A wheel shaft leaves its bearing housing towards the gearbox, and that side must be closed against grit. The housing's bore is 100 mm, with four M8 threads on a 120 mm circle in a boss 140 mm across. The bearing's outer ring lies 6 mm below the housing's face and must stay free to creep 2 mm outward. A retaining ring on the shaft, 66 mm across its ears, sits in front of the bearing, between 4 and 6 mm below the face. The shaft is 55 mm up to the housing's face and 50 mm beyond it, where it runs in a bought lip seal of 50 × 72 × 8 mm. It turns at 16 rpm, greased. Need: 200 a year.

The seal has to run true to the shaft while the bearing behind it floats. A spigot of 99.95 mm centres the cover in the housing's bore. It is only 4 mm long, so 2 mm stay free in front of the outer ring; a longer one would clamp it.

Inside the spigot a recess of 88 mm runs from its end to 2 mm above the housing's face. When the bearing creeps outward, the retaining ring and its ears move in there without touching.

The flange is 136 mm across and 12 mm thick. That thickness holds the 8 mm seal flush with the outside and leaves 2 mm behind it. Four 9 mm holes take the M8 screws.

Every working face is round about one axis, so it is turned from a C45 slug, with the spigot and the seal's bore kept concentric. The screw holes are drilled in a jig.

The part in CadQuery (millimetres):

```python
"""Seal cover. Its short spigot leaves the bearing free to float; the flange lies on z = 0."""

import cadquery as cq

BEARING_OD = 100
COVER_SEAL_OD = 72
COVER_D = 136
COVER_T = 12
COVER_PCD = 120
COVER_ROOM = 88
CLEAR = {3: 3.4, 4: 4.5, 5: 5.5, 6: 6.6, 8: 9, 10: 11, 12: 13.5, 16: 17.5, 20: 22}

d, seal = BEARING_OD - 0.05, COVER_SEAL_OD

# Half section as (radius, z), with the chamfers drawn in
section = [
    (seal / 2, 2),
    (COVER_ROOM / 2, 2),
    (COVER_ROOM / 2, -4 + 0.5),
    (COVER_ROOM / 2 + 0.5, -4),
    (d / 2 - 1, -4),
    (d / 2, -4 + 1),
    (d / 2, 0),
    (COVER_D / 2 - 0.5, 0),
    (COVER_D / 2, 0.5),
    (COVER_D / 2, COVER_T - 1),
    (COVER_D / 2 - 1, COVER_T),
    (seal / 2 + 1, COVER_T),
    (seal / 2, COVER_T - 1),
]

cover = cq.Workplane("XZ").polyline(section).close().revolve(360, (0, 0), (0, 1))

# Screw holes through the flange
holes = (
    cq.Workplane("XY")
    .polarArray(COVER_PCD / 2, 45, 360, 4)
    .circle(CLEAR[8] / 2)
    .extrude(COVER_T)
)

result = cover.cut(holes)
```
